- Sets the distance between a piston rod's shoulder and the slide plate it drives, and backs the plate while a threaded insert clamps it from the front.
- Datum: the rod's shoulder, z 0, forward positive.
- Rod: 8 mm, with an M5 stud whose thread starts at z 1.5.
- Slide plate: rear face at z 5, a 9.5 mm hole through a 5.5 mm web. The insert's 9 mm end reaches back to z 7.5.
- The rod must be free to find its own centre in that hole before clamping.
- With the drive in, this part dips 3 mm into a 17 mm recess.
- Tightened at 2.5 N m; end stops load the joint with 950 N.
- 3,000 a year.

Hexagon bar gives the spanner faces for free, so the nut is turned from 12.7 mm free-cutting steel, tapped and zinc plated. Its corners measure 14.7 mm, which leaves 1.2 mm all round in the recess.

The hexagon is 5 mm long and so fixes the plate's distance. Seated at 2.5 N m it holds about 2.5 / (0.2 x 0.005) = 2,500 N, more than the 950 N of the stops, and the shoulder keeps bending out of the stud.

The stud's thread begins 1.5 mm from the shoulder. A 5.1 mm relief, 2 mm deep, clears that end, so the rod needs no undercut. To win back thread, a 9 mm spigot reaches 2 mm into the plate's hole and brings the length to 5 mm. It has 0.25 mm of play all round, which lets the rod centre itself. It also ends 0.5 mm short of the insert, so the two clamp the plate and not each other.

CAD program (build123d, mm):

```python
"""Coupling nut."""

import math
from build123d import *

UP = (Align.CENTER, Align.CENTER, Align.MIN)
DOWN = (Align.CENTER, Align.CENTER, Align.MAX)
LEAD = 0.4  # lead-in on the spigot's end, and at the mouth of a bore that sets none of its own
HEX_AF = 12.7
INSERT_D = 9
NUT_L = 5  # seats on the piston rod's shoulder at 2.5 N m, which fixes the slide plate's distance and keeps bending out of the stud
NUT_SPIGOT = 2  # enters the slide plate's hole from behind and lengthens the thread
RUN_OUT_D, RUN_OUT_DEEP, RUN_OUT_EDGE = 5.1, 2, 0.15  # clears the end of the stud's thread
NOSE_THREAD = 5


def lathe(*points):
    """A half section (radius, z), ready to revolve about z."""
    return Plane.XZ * Face(Wire.make_polygon(points))


def bored(d, depth, lead=LEAD):
    """A flat-bottomed bore with its lead-in."""
    Cylinder(d / 2, depth, align=DOWN, mode=Mode.SUBTRACT)
    Cone(d / 2, d / 2 + lead, lead, align=DOWN, mode=Mode.SUBTRACT)


def face_at(origin, normal):
    return Plane(origin, z_dir=normal)


def hexagon(across_flats, z0, z1):
    """A hexagon with both ends turned off at 30 degrees."""
    r, corner = across_flats / 2 - 0.1, across_flats / 2 / math.cos(math.radians(30)) + 0.1
    drop = (corner - r) * math.tan(math.radians(30))
    with BuildPart() as prism:
        with BuildSketch(Plane.XY.offset(z0)):
            RegularPolygon(across_flats / 2, 6, major_radius=False)
        extrude(amount=z1 - z0)
        revolve(lathe((0, z0), (r, z0), (corner, z0 + drop), (corner, z1 - drop), (r, z1), (0, z1)), Axis.Z, mode=Mode.INTERSECT)
    return prism.part


with BuildPart() as nut:
    add(hexagon(HEX_AF, 0, NUT_L))
    with Locations((0, 0, NUT_L)):
        Cylinder(INSERT_D / 2, NUT_SPIGOT, align=UP)
    chamfer(nut.faces().sort_by(Axis.Z)[-1].edges(), LEAD)
    with Locations((0, 0, NUT_L + NUT_SPIGOT)):
        bored(NOSE_THREAD, NUT_L + NUT_SPIGOT, 0.2)
    with Locations(face_at((0, 0, 0), (0, 0, -1))):
        bored(RUN_OUT_D, RUN_OUT_DEEP, RUN_OUT_EDGE)

result = nut.part
```
